- The visible front half of a boot over a figure's welded foot.
- Datum: the floor plate's top, at the origin of the foot flange; y to the heel, z up.
- The flange under it is 48 mm wide, 8 mm high, and reaches 66 mm forward.
- A 35 mm leg tube rises from the flange and leans inward 13°. A screw hole crosses its axis at (−11, −2, 57) and runs forward, 10° inward of the foot's long axis and 4.5° downward.
- The rear half of the boot meets it at y = 0.
- A shin cover comes down over the boot's top. Its hem is about 129 mm up at the inner side and 155 mm in front, with about 30 mm of inside radius round the tube.
- Load: its own weight and knocks from shoes.
- Printing chamber: 300 mm. 60 a year.

Sixty boots a year don't pay for a mould, and the shape follows a leaning tube, so this half is sintered in PA12, then sanded and painted. It is 168 mm tall and fits the chamber whole.

The foot is welded, so nothing can slide over it from above; the boot closes round it in two halves, 1 mm apart. The wall is 2.5 mm. The sections shift with the tube as they rise, and they narrow to about 46 mm at the top, which tucks up inside the shin's hem.

One 15 mm boss ends in a saddle on the tube, with 0.26 mm of play that the coating fills. Its 3.3 mm pilot takes a 4.2 mm tapping screw that comes through the tube from behind, so no screw shows in front.

The toe is pointed, a ridge 1.5 mm high runs up the instep, and the top has a notch at each side.

The model, in CadQuery:

```python
"""Boot front left."""

import math
import cadquery as cq

LEFT, RIGHT = 1, -1  # the figure's own sides
KNEE = {LEFT: (107, 22, 568), RIGHT: (-158, -22, 582)}
ANKLE = {LEFT: (196, 55, 151), RIGHT: (-189, -22, 151)}
TOE_TURN = {LEFT: 10, RIGHT: 8}
THIN_WALL = 2.5
SEAM = 1
FAR = 400  # past any piece
BOOT = [(0, -39, 39, -108, 50, 2.3), (14, -40, 40, -105, 50, 2.3), (30, -37, 37, -84, 47, 2.3), (48, -33, 33, -57, 42, 2.2),
        (72, -30, 30, -39, 36, 2.2), (105, -27, 27, -29, 30, 2.2), (140, -25, 25, -26, 26, 2.1), (168, -23, 23, -24, 24, 2)]
TOE_POINT = 1.7  # fullness of the boot's front
ANKLE_NOTCH = (14, 92)  # in both sides of the boot's top: width, and twice its depth
INSTEP = [(9, 0), (15, 42, 60), (4, 118, 3)]  # left half of the ridge up the boot
BOOT_SEAM_Y = 0
RELIEF = 1.5
PILOT = {2.2: 1.7, 2.9: 2.3, 4.2: 3.3}
BASE_T = 12
POST_D = 35
FLANGE_T = 8
TIES = {"thigh": (95, 222), "shin": (-75, -205), "boot": (-512,), "spine": (-93, -125)}  # screws through shells and post
TIE_BOSS, COAT_PLAY = 15, 0.26  # powder and paint fill the play


def corners(points):
    """For each corner of an outline: where it starts, the middle of its arc (None if sharp), and where it ends."""
    for before, here, after in zip(points[-1:] + points[:-1], points, points[1:] + points[:1]):
        tip = cq.Vector(*here[:2])
        if len(here) < 3:
            yield tip, None, tip
            continue
        a, b = cq.Vector(*before[:2]) - tip, cq.Vector(*after[:2]) - tip
        half = a.getAngle(b) / 2
        leg = min(here[2] / math.tan(half), 0.48 * a.Length, 0.48 * b.Length)
        a, b = a.normalized(), b.normalized()
        yield tip + a * leg, tip + (a + b).normalized() * (leg * (1 - math.sin(half)) / math.cos(half)), tip + b * leg


def slab(plane, points, start=-FAR, end=FAR):
    """An outline on a plane, extruded along its normal. On XZ the normal points to the front."""
    turns = list(corners(points))
    last = turns[-1][2]
    outline = cq.Workplane(plane).workplane(offset=start).moveTo(last.x, last.y)
    for a, middle, b in turns:
        outline = outline.lineTo(a.x, a.y)
        if middle is not None:
            outline = outline.threePointArc((middle.x, middle.y), (b.x, b.y))
    return outline.close().extrude(end - start)


def rod(at, along, d, length, start=0):
    return cq.Workplane(cq.Plane(origin=at, normal=along)).workplane(offset=start).circle(d / 2).extrude(length - start)


def flipped(points):
    return [(-p[0], *p[1:]) for p in reversed(points)]


def whole(half):
    return [*half, *flipped(half)]


def mitres(ring):
    """At each point of a closed ring, the inward step that moves both of its edges in by one."""
    pairs = list(zip(ring, ring[1:] + ring[:1]))
    sense = math.copysign(1, sum(a.x * b.y - a.y * b.x for a, b in pairs))
    normals = [cq.Vector(a.y - b.y, b.x - a.x).normalized() * sense for a, b in pairs]
    return [(a + b) * (1 / (1 + a.dot(b))) for a, b in zip(normals[-1:] + normals[:-1], normals)]


def row_at(rows, z):
    """The row at z, on curves that pass through the given rows and never overshoot them."""
    def rate(i, c):
        i = min(max(i, 0), len(rows) - 2)
        return (rows[i + 1][c] - rows[i][c]) / (rows[i + 1][0] - rows[i][0])

    def slope(i, c):
        p, q = rate(i - 1, c), rate(i, c)
        return 2 * p * q / (p + q) if p * q > 0 else 0

    k = min(max(sum(r[0] <= z for r in rows) - 1, 0), len(rows) - 2)
    h = rows[k + 1][0] - rows[k][0]
    t = (z - rows[k][0]) / h
    return [z, *((1 + 2 * t) * (1 - t) ** 2 * rows[k][c] + t * (1 - t) ** 2 * h * slope(k, c) + t * t * (3 - 2 * t) * rows[k + 1][c]
                 + t * t * (t - 1) * h * slope(k + 1, c) for c in range(1, len(rows[0])))]


def levels(rows, count, span=None):
    """Heights at even steps along a body's outline, so that they crowd where it closes."""
    low, high = span or (rows[0][0], rows[-1][0])
    fine = [row_at(rows, low + (high - low) * k / 300) for k in range(301)]
    run = [0]
    for a, b in zip(fine, fine[1:]):
        run.append(run[-1] + math.hypot(b[0] - a[0], 0.7 * max(abs(v - u) for u, v in zip(a[1:5], b[1:5]))))
    table = [(s, r[0]) for s, r in zip(run, fine)]
    return [row_at(table, run[-1] * k / (count - 1))[1] for k in range(count)]


def on_oval(angle, fullness):
    c, s = math.cos(angle), math.sin(angle)
    r = (abs(c) ** fullness + abs(s) ** fullness) ** (-1 / fullness)
    return r * c, r * s


def oval(z, x0, x1, y0, y1, fullness, front=None, count=24):
    """Points round a section, starting behind."""
    angles = [math.pi / 2 + math.tau * (k + 1) / count for k in range(count)]
    spots = [on_oval(a, front if front and math.sin(a) < 0 else fullness) for a in angles]
    return [cq.Vector((x0 + x1 + u * (x1 - x0)) / 2, (y0 + y1 + v * (y1 - y0)) / 2, z) for u, v in spots]


def inset(rings, wall, most=2.6):
    """Level rings moved in by a wall's thickness, and further where the surface slopes."""
    moved = []
    for k, ring in enumerate(rings):
        rises = [b - a for a, b in zip(rings[max(k - 1, 0)], rings[min(k + 1, len(rings) - 1)])]
        moved.append([p + step * (wall * min(math.hypot(1, rise.dot(step.normalized()) / rise.z), most))
                      for p, step, rise in zip(ring, mitres(ring), rises)])
    return moved


def smooth(rings):
    wires = [cq.Wire.assembleEdges([cq.Edge.makeSpline(ring, periodic=True, parameters=list(range(len(ring) + 1)))]) for ring in rings]
    return cq.Workplane(obj=cq.Solid.makeLoft(wires))


def hull(rows, wall=0, span=None, section=oval, count=14):
    """A smooth body through rows; with a wall, the room inside it (or, negative, a body that stands proud of it)."""
    return smooth(inset([section(*row_at(rows, z)) for z in levels(rows, count, span)], wall))


def front_half(y):
    """All that lies before a seam."""
    return cq.Workplane("XY", origin=(-FAR, -FAR, -2 * FAR)).box(2 * FAR, y - SEAM / 2 + FAR, 7 * FAR, centered=False)


def aimed(origin, along):
    """A place whose z runs along a direction, with x kept as near to +x as it can be."""
    z = along.normalized()
    x = cq.Vector(1, 0, 0) if abs(z.x) < 0.9 else cq.Vector(0, 1, 0)
    return cq.Location(cq.Plane(origin, x - z * x.dot(z), z))


def point(place, *at):
    return cq.Vector(*(place * cq.Location(cq.Vector(*at))).toTuple()[0])


def post_at(side, place, z):
    """Where a leg post's axis crosses the level z of a place, in that place's coordinates."""
    a, b = (point(place.inverse, *p[side]) for p in (ANKLE, KNEE))
    return a + (b - a) * ((z - a.z) / (b.z - a.z))


side = LEFT

WORLD = cq.Location()
LEG = aimed(KNEE[side], cq.Vector(*KNEE[side]) - cq.Vector(*ANKLE[side]))
FOOT = (cq.Location(post_at(side, WORLD, BASE_T + FLANGE_T) - cq.Vector(0, 0, FLANGE_T))
        * cq.Location(cq.Vector(0, 0, 0), cq.Vector(0, 0, 1), TOE_TURN[side]))
UP = (0, 0, 1)
FRONT = (0, -1, 0)

post = FOOT.inverse * LEG


def on_post(body):
    return cq.Workplane(obj=body.val().moved(post))


def tie_bosses(body, heights, within, d=POST_D):
    """Saddles on a post. One screw passes through the back shell and the post into the front shell."""
    for z in heights:
        saddle = rod((0, 0, z), FRONT, TIE_BOSS, 120, 14).cut(rod((0, 0, z - 20), UP, d + COAT_PLAY, 40))
        body = body.union(on_post(saddle).intersect(within))
    for z in heights:
        body = body.cut(on_post(rod((0, 0, z), FRONT, PILOT[4.2], d - 1)))
    return body


def oblong(x, y, w, h, r):
    return [(x + u * w / 2, y + v * h / 2, r) for u, v in ((-1, -1), (1, -1), (1, 1), (-1, 1))]


def section(z, *row):
    lean = post_at(side, FOOT, z) * min(z / 60, 1)
    return [p + cq.Vector(lean.x, lean.y, 0) for p in oval(z, *row, front=TOE_POINT + z / 300)]


ridge = slab("XZ", [(x + post_at(side, FOOT, z).x * (z > 0), z, *r) for x, z, *r in whole(INSTEP)], 10)
notch = slab("YZ", oblong(post_at(side, FOOT, BOOT[-2][0]).y, BOOT[-1][0], *ANKLE_NOTCH, 6))

boot = (
    hull(BOOT, section=section)
    .union(hull(BOOT, -RELIEF, (3, 125), section).intersect(ridge))
    .cut(hull(BOOT, THIN_WALL, (BOOT[0][0] - 1, BOOT[-1][0] + 1), section))
    .cut(notch)
    .intersect(front_half(BOOT_SEAM_Y))
)
boot = tie_bosses(boot, TIES["boot"], hull(BOOT, 1, section=section))

result = boot
```
